- Carries a control box's devices. One fitter must reach them from above and both sides.
- Datum: middle of the front's lower edge; x right, y back, z up.
- Cover: inside 416.96 wide, 218.48 high, to y 300. Holes in each side, y/z: 12/25, 12/200, 288/25, 288/200, 150/12.
- Front, x/z: screen 132x78 at 0/110; gauge 40.5 at -135/144; meter 28x28 at -135/77; buttons 22.3 at 135/144, 135/77.
- Rear, x/z: exhaust fan 80 at 75/152; regulators 30 at -115/145, -55/145; mains inlet 27.5x47.5 at 160/165, outlet 32.5x25 at 160/112; gas unions 14 at -180/165, -137/24, -111/24, -137/50, -111/50; vacuum unions 20 at -180/26, -180/100; sockets 20, 16, 20 at -42/85, -5/85, 32/85.
- Underneath, x/y: feet ±174/25, ±174/275. Inside: device plate, about 4.5 kg equipped, from y 42, on -150/60, -85/235, 190/52, 190/190.
- 220 V inside. 200 yearly.

Front, bottom and rear are one sheet bent to a U. With the cover off, the top and both sides are open to the fitter, yet every panel device stays wired in place.

- **Sheet:** DC01 steel, 1.52 thick, cut by laser. All the openings come from the same cut, so no drilling or large die is needed.
- **Flanges:** 20 wide along each side of the three panels. They stiffen the edges and carry ten M4 clinch nuts for the cover. They stop short of each other at the corners, so nothing has to be welded.
- **Fit:** 416.16 wide, 0.4 clear of the cover on each side for two coats of powder and the scatter of bends.
- **Air:** 27 slots of 28 x 4 lie in the bottom ahead of the device plate, about 2,900 mm² in all. The fan's grille has about 2,600, so the inlet is not the bottleneck. Its slots are 5 high, too narrow for fingers.
- **Earth:** a 4 mm hole in the rear takes a stud, pressed in before coating.

The part in build123d (millimetres):

```python
"""Chassis. Front panel, bottom and rear panel in one sheet, each with side flanges for the cover."""

import math
from build123d import *

THIN = 1.52
CLEAR = {3: 3.4, 4: 4.5, 5: 5.5, 6: 6.6, 8: 9, 10: 11}  # ISO 273
CLINCH = {3: (4.2, 6.3, 1.5), 4: (5.4, 7.9, 2), 5: (6.4, 8.7, 2)}  # hole, body, height
BULKHEAD = {6: (14, 17, 12, 22), 10: (20, 24, 15, 28)}  # by tube: thread, hexagon, length outside, length inside
SOCKETS = {"Signal": (20, 14), "Sensor": (16, 4), "Heater": (20, 4)}  # thread, pins
SOCKET_PLAY = 0.2
BUTTON_HOLE = 22.3
BOX_W = 420
BOX_D = 300
BOX_H = 220
COVER_PLAY = 0.4  # on each side of the chassis, for the powder on both and the scatter of their bends
CHASSIS_W, CHASSIS_H, CHASSIS_FLANGE = BOX_W - 2 * (THIN + COVER_PLAY), BOX_H - THIN - 1.6, 20
BOX_FEET = [(x, y) for x in (-174, 174) for y in (25, BOX_D - 25)]
COVER_SCREWS = [(y, z) for y in (12, BOX_D - 12) for z in (25, BOX_H - 20)] + [(BOX_D / 2, 12)]  # y, z on each side
PANEL_X, UPPER_ROW, LOWER_ROW = 135, 144, 77
SCREEN_AT = (0, 110)
SCREEN_CUT = (132, 78)
GAUGE_AT = (-PANEL_X, UPPER_ROW)
GAUGE_CUT = 40.5
METER_AT = (-PANEL_X, LOWER_ROW)
METER_CUT = 28
POWER_AT = (PANEL_X, UPPER_ROW)
STOP_AT = (PANEL_X, LOWER_ROW)
AIR_UNIONS = {"press": (-137, 24), "lift": (-111, 24), "shut": (-137, 50), "open": (-111, 50)}
VACUUM_UNIONS = {"chamber": (-180, 26), "pump": (-180, 100)}
BOX_SOCKETS = {"Signal": (-42, 85), "Sensor": (-5, 85), "Heater": (32, 85)}
GAS_AT, REGULATORS, REGULATOR_THREAD = (-180, 165), [(-115, 145), (-55, 145)], 30
FAN_AT = (75, 152)
FAN_PITCH = 71.5
INLET_AT, INLET_CUT, OUTLET_AT, OUTLET_CUT, MAINS_SCREW_X = (160, 165), (27.5, 47.5), (160, 112), (32.5, 25), 20
BOX_EARTH = (112, 95)
STANDOFF_D = 7.1
PLATE_SCREWS = [(-150, 60), (-85, 235), (190, 52), (190, 190)]
X = Vector(1, 0, 0)
Y = Vector(0, 1, 0)
BELOW = (Align.CENTER, Align.CENTER, Align.MAX)
CUT = Mode.SUBTRACT
SIDES = (-1, 1)


def facing(point, way, across=None):
    """A place at point whose z runs along way, and whose x along across."""
    if across is None:
        across = Y if abs(Vector(way).X) > 0.9 else X
    return Location(Plane(origin=point, x_dir=across, z_dir=way))


def drilled(d, depth):
    Cylinder(d / 2, depth, align=BELOW, mode=CUT)


def channel(width, height, t, lips=0):
    """Section of a sheet folded to a U that stands on y = 0, with or without lips turned inward."""
    full = height if lips else height + 4 * t
    with BuildSketch() as sketch:
        with Locations((0, full / 2)):
            RectangleRounded(width, full, 2 * t)
            RectangleRounded(width - 2 * t, full - 2 * t, t, mode=CUT)
        with Locations((0, full)):
            Rectangle(width - 2 * lips, 8 * t, mode=CUT)
    return sketch.sketch


flat, low = CHASSIS_W - 4 * THIN, 3 * THIN
body = Plane.YZ * Pos(BOX_D / 2, 0) * channel(BOX_D, CHASSIS_H, THIN)
flanged = channel(CHASSIS_W, CHASSIS_FLANGE, THIN)
with BuildPart() as chassis:
    extrude(body, amount=flat / 2 - THIN / 2, both=True)
    extrude(Pos(0, 0, low) * flanged, amount=CHASSIS_H - low)
    extrude(Pos(0, BOX_D, low) * Rot(0, 0, 180) * flanged, amount=CHASSIS_H - low)
    extrude(Plane.XZ.offset(-BOX_D / 2) * flanged, amount=BOX_D / 2 - CHASSIS_FLANGE - 1, both=True)
    with BuildSketch(Plane.XZ):
        with Locations(SCREEN_AT):
            Rectangle(*SCREEN_CUT)
        with Locations(GAUGE_AT):
            Circle(GAUGE_CUT / 2)
        with Locations(METER_AT):
            Rectangle(METER_CUT, METER_CUT)
        with Locations(POWER_AT, STOP_AT):
            Circle(BUTTON_HOLE / 2)
    extrude(amount=-THIN, mode=CUT)
    with BuildSketch(Plane.XZ.offset(-BOX_D)):
        with Locations(FAN_AT):
            for k in range(-4, 5):
                with Locations((0, 8 * k)):
                    SlotOverall(round(2 * math.sqrt(37 ** 2 - (8 * k) ** 2)), 5)
            with GridLocations(FAN_PITCH, FAN_PITCH, 2, 2):
                Circle(CLEAR[4] / 2)
        for place, cut in ((INLET_AT, INLET_CUT), (OUTLET_AT, OUTLET_CUT)):  # IEC 60320
            with Locations(place):
                RectangleRounded(*cut, 1)
                with GridLocations(2 * MAINS_SCREW_X, 0, 2, 1):
                    Circle(CLEAR[3] / 2)
        rear = [(BULKHEAD[6][0] + 0.3, [*AIR_UNIONS.values(), GAS_AT]), (BULKHEAD[10][0] + 0.3, VACUUM_UNIONS.values()), (REGULATOR_THREAD + 0.5, REGULATORS),
                *[(thread + SOCKET_PLAY, [BOX_SOCKETS[kind]]) for kind, (thread, _) in SOCKETS.items()], (4, [BOX_EARTH])]
        for d, places in rear:
            with Locations(*places):
                Circle(d / 2)
    extrude(amount=THIN, mode=CUT)
    with BuildSketch():
        with Locations(*BOX_FEET):
            Circle(CLINCH[5][0] / 2)
        with Locations(*PLATE_SCREWS):
            Circle(STANDOFF_D / 2)
        with Locations((0, 26)):
            with GridLocations(10, 0, 27, 1):
                SlotOverall(28, 4, rotation=90)  # air inlet
    extrude(amount=THIN, mode=CUT)
    with Locations(*[facing((s * CHASSIS_W / 2, y, z), X * s) for s in SIDES for y, z in COVER_SCREWS]):
        drilled(CLINCH[4][0], THIN)

result = chassis.part
```
